Inside an arm's wrist, a small shaft takes the drive from a mitre gear to a strain wave gear's generator. Measure along the shaft from the mitre gears' crossing point.

- Mitre gear: bore 8, its back at 22 mm, fixed by a 3 mm cross pin at 18 mm. Nothing may come nearer than 10 mm to the crossing point.
- Bearing: double row, 12 × 28 × 12, from 24 to 36 mm. It is the only bearing.
- Spacer: bore 12.1, from 36 to 40.5 mm.
- Wave generator: bore 9 with a keyway for a 3 × 3 × 8 key, from 40.5 to 52.7 mm. It pushes along the shaft in either direction and must not creep. A screw and washer can be reached at this end.

Peak torque is 1.6 N m at about 4,400 rpm, reversing, in grease. One per arm, 1,000 a year.

Every piece goes on from an end, so the diameters fall away from one collar: Ø15, 2 mm wide, at 22 to 24 mm. The mitre gear stops against one side of it, the bearing against the other.

C45 is turned, then blackened. The weakest place is the Ø8 end with its 3 mm cross hole. About 68 mm³ of torsional section remains there, so the shaft sees 1,600 / 68 = 24 MPa in shear, and ordinary steel without hardening will do.

Thrust is held both ways by one M3 screw in the far end. It pulls generator, spacer and inner ring against the collar. For that the shaft must not take the clamping itself. The step from Ø12 to Ø9 lies at 40 mm, 0.5 mm inside the spacer, and the shaft ends at 52.2 mm, 0.5 mm short of the generator's face.

The bearing seat is 0.01 mm oversize for a light press. A milled seat takes the key.

The part in CadQuery (millimetres):

```python
"""Twist shaft. The mitre gears' crossing point is the origin and the shaft runs from it toward -z, so 22 mm along the shaft is z = -22."""

import cadquery as cq

LEAD_IN = 0.5
FIT = 0.02  # off every pilot
PRESS = 0.01  # on every shaft under a bearing
PITCH = {3: 0.5}

SPLINE_W = 7.5
GENERATOR_HUB = 4.7
KEYS = {9: (3, 8, -46.5)}  # DIN 6885 A on each shaft: width, length, middle
TWIST_BEARING = (12, 28, 12)
TWIST_BEARING_Z = -36
SPLINE_Z = -52.7
MITRE_BORE = 8
MITRE_BACK = 22
MITRE_PIN = 18
MITRE_PIN_D = 3
TWIST_SPACER_START = SPLINE_Z + SPLINE_W + GENERATOR_HUB
SHAFT_SETBACK = 0.5  # of the twist shaft's end and shoulder: its end screw clamps wave generator, spacer and inner ring against the collar
TWIST_SHAFT_START = SPLINE_Z + SHAFT_SETBACK
# steps: (diameter, z at which it ends)
TWIST_SHAFT = [
    (9 - FIT, TWIST_SPACER_START + SHAFT_SETBACK),
    (12 + PRESS, TWIST_BEARING_Z + TWIST_BEARING[2]),
    (15, -MITRE_BACK),
    (MITRE_BORE - FIT, -11),
]


def stepped(start, steps):
    """The (radius, z) line of stepped diameters, with a lead-in on every open corner."""
    line, sizes = [], [d for d, _ in steps]
    for k, (d, end) in enumerate(steps):
        rises = [(d - sizes[j]) / 2 if 0 <= j < len(steps) else 2 for j in (k - 1, k + 1)]
        a, b = (LEAD_IN if rise >= 1 else 0 for rise in rises)
        line += [(d / 2 - a, start), (d / 2, start + a), (d / 2, end - b), (d / 2 - b, end)]
        start = end
    return list(dict.fromkeys(line))


def key_top(shaft):
    return shaft / 2 + 0.4 * KEYS[shaft][0]


def keyseat(shaft):
    """The key's pocket in a shaft, on +x."""
    width, length, middle = KEYS[shaft]
    floor = key_top(shaft) - width
    return (
        cq.Workplane("YZ", origin=(floor, 0, middle))
        .slot2D(length, width, 90)
        .extrude(shaft - floor)
    )


def tapped(size, depth, start):
    """A tapped hole going up from z = start, with its pilot drill."""
    pitch = PITCH[size]
    end = cq.Workplane("XY", origin=(0, 0, start))
    pilot = end.circle((size - pitch) / 2).extrude(depth + 2 * pitch)
    return end.circle(size / 2).extrude(depth).union(pilot)


shaft = (
    cq.Workplane("XZ")
    .polyline([(0, TWIST_SHAFT_START)] + stepped(TWIST_SHAFT_START, TWIST_SHAFT) + [(0, TWIST_SHAFT[-1][1])])
    .close()
    .revolve(360, (0, 0, 0), (0, 1, 0))
)
shaft = shaft.cut(keyseat(9))
shaft = shaft.cut(tapped(3, 6, TWIST_SHAFT_START))

mitre_pin = cq.Workplane("YZ", origin=(0, 0, -MITRE_PIN)).circle(MITRE_PIN_D / 2).extrude(5, both=True)
result = shaft.cut(mitre_pin)
```
